Cover for a gear motor that stands out from the side wall of a ball column, inside a tub full of table tennis balls. Positions are from the motor's shaft axis, depths from the wall.

- Gearbox: 16 mm to front and rear, 15 mm below to 31 above, 24.6 mm deep.
- Motor and terminals: up to 65 mm above, the same depth.
- Fixing: the wall has two 3.2 mm holes, 22.5 mm in front of the axis, at 10 mm below and 58 above. They are reached only from the wall's inner side.
- Lead: two thin wires go to the rear, into a 5 mm hole 61 mm above the axis and 4 mm off the wall. The wires are already connected when the cover goes on.
- Room: 29 mm deep, 31 mm to the front, 24 to the rear.
- Balls must not reach the motor or its terminals.
- 5,000 a year, indoors.

Balls pile against this cover, but they weigh 2.7 g each, so a plain ABS box with 2 mm walls is enough. It is injection moulded and opens toward the wall, so a two-plate mould with 1° of draft makes it without slides.

Outside it measures 51.5 x 90 x 28 mm. That leaves 1.4 mm over the gearbox and 1.8 mm over the terminals, and 1 mm to the room's limit in depth. Corners and outer edges are rounded.

Two bosses of 5.6 mm stand on the wall's holes, in the free strip in front of the gearbox. Tapping screws enter them from inside the column, so no screw head shows among the balls.

The wires leave through a notch 5 mm wide, open at the rim. They are laid in as the cover goes on and needn't be threaded through a hole.

CAD program (build123d, mm):

```python
"""Feed cap, placed as in the column: the motor's shaft axis lies at y = -38, z = 62, and the wall's outer face at x = 24.5.

x points out from the wall, y to the rear and z up.
"""

import functools
import math
from build123d import *

DRAFT, RIB_DRAFT = 1, 0.6
PILOT = 2.3
BOSS = 5.6
COLUMN_WALL = 2.5
CHEEK = 22
CAP_Y = (-68, -16.5)
CAP_Z = (41, 131)
CAP_X = 52.5
CAP_SCREWS = ((-60.5, 52), (-60.5, 120))
LEAD_AT = (28.5, 123)
WALL = 2


def tan(angle):
    return math.tan(math.radians(angle))


def lean(height, draft=RIB_DRAFT):
    """How far a drafted face moves over that height."""
    return height * tan(draft)


CHEEK_OUT = CHEEK + COLUMN_WALL
ADD = Mode.ADD
CUT = Mode.SUBTRACT
APART = Mode.PRIVATE


def level(axis, at):
    return {"x": Plane.YZ.offset(at), "y": Plane.XZ.offset(-at), "z": Plane.XY.offset(at)}[axis]


def oblong(u0, u1, v0, v1, radius=0):
    return [(u0, v0, radius), (u1, v0, radius), (u1, v1, radius), (u0, v1, radius)]


def outline(corners, inset=0):
    """A sketch through corners (u, v) or (u, v, radius), with all edges moved inward by inset."""
    if sum(a[0] * b[1] - a[1] * b[0] for a, b in zip(corners, corners[1:] + corners[:1])) < 0:
        corners = corners[::-1]
    points, moved = [Vector(*c[:2]) for c in corners], []
    for k, corner in enumerate(corners):
        a, b = (points[k] - points[k - 1]).normalized(), (points[(k + 1) % len(points)] - points[k]).normalized()
        radius = corner[2] and max(corner[2] - inset * math.copysign(1, a.cross(b).Z), 1) if len(corner) > 2 else 0
        moved.append((points[k] + Vector(-a.Y - b.Y, a.X + b.X) * (inset / (1 + a.dot(b))), radius))
    with BuildSketch() as sketch:
        Polygon(*[point for point, _ in moved], align=None)
        for point, radius in moved:
            if radius:
                fillet(sketch.vertices().sort_by_distance(point)[0], radius)
    return sketch.sketch


def prism(axis, corners, start, end, inset=0, draft=0, mode=ADD):
    """Extrudes an outline along an axis; with draft it narrows toward the end."""
    plane = level(axis, start)
    if (level(axis, end).origin - plane.origin).dot(plane.z_dir) < 0:
        plane, corners = plane.reverse(), [(c[0], -c[1], *c[2:]) for c in corners]
    with BuildPart() as part:
        extrude(outline(corners, inset), abs(end - start), dir=(0, 0, 1), taper=draft)
    return feature(plane.location * part.part, mode)


def pegs(axis, spots, root, tip, d, mode=ADD, draft=RIB_DRAFT, within=None):
    """Round bosses or cored holes, d across at the tip."""
    made, length = [], abs(tip - root)
    for spot in spots:
        start, end = (level(axis, at).from_local_coords(spot) for at in (root, tip))
        plane = Plane(start, z_dir=end - start)
        peg = Solid.make_cone(d / 2 + lean(length, draft), d / 2, length, plane) if draft else Solid.make_cylinder(d / 2, length, plane)
        made.append(feature(peg & within if within else peg, mode))
    return made


def pilots(axis, spots, mouth, depth, d=PILOT):
    """Drafted holes for tapping screws, d across at the mouth; the depth's sign gives their way."""
    return pegs(axis, spots, mouth, mouth + depth, d - 2 * lean(abs(depth)), CUT)


def feature(shape, mode):
    if mode != APART:
        add(shape, mode=mode)
    return shape


@functools.cache
def cap_form(inset=0):
    with BuildPart() as form:
        prism("x", oblong(*CAP_Y, *CAP_Z, 6), CHEEK_OUT, CAP_X - inset, inset, DRAFT)
        fillet(form.faces().sort_by(Axis.X)[-1].edges(), 3 - inset)
    return form.part


def cap_notch():
    x, z = LEAD_AT
    return prism("y", [(CHEEK_OUT, z - 2.7), (x + 2.5, z - 2.5, 2.4), (x + 2.5, z + 2.5, 2.4), (CHEEK_OUT, z + 2.7)], CAP_Y[1] - 3.5, CAP_Y[1] + 1, mode=APART)


with BuildPart() as cap:
    add(cap_form())
    add(cap_form(WALL), mode=CUT)
    pegs("x", CAP_SCREWS, CAP_X - 1, CHEEK_OUT, BOSS)
    pilots("x", CAP_SCREWS, CHEEK_OUT, 19)
    add(cap_notch(), mode=CUT)

result = cap.part
```
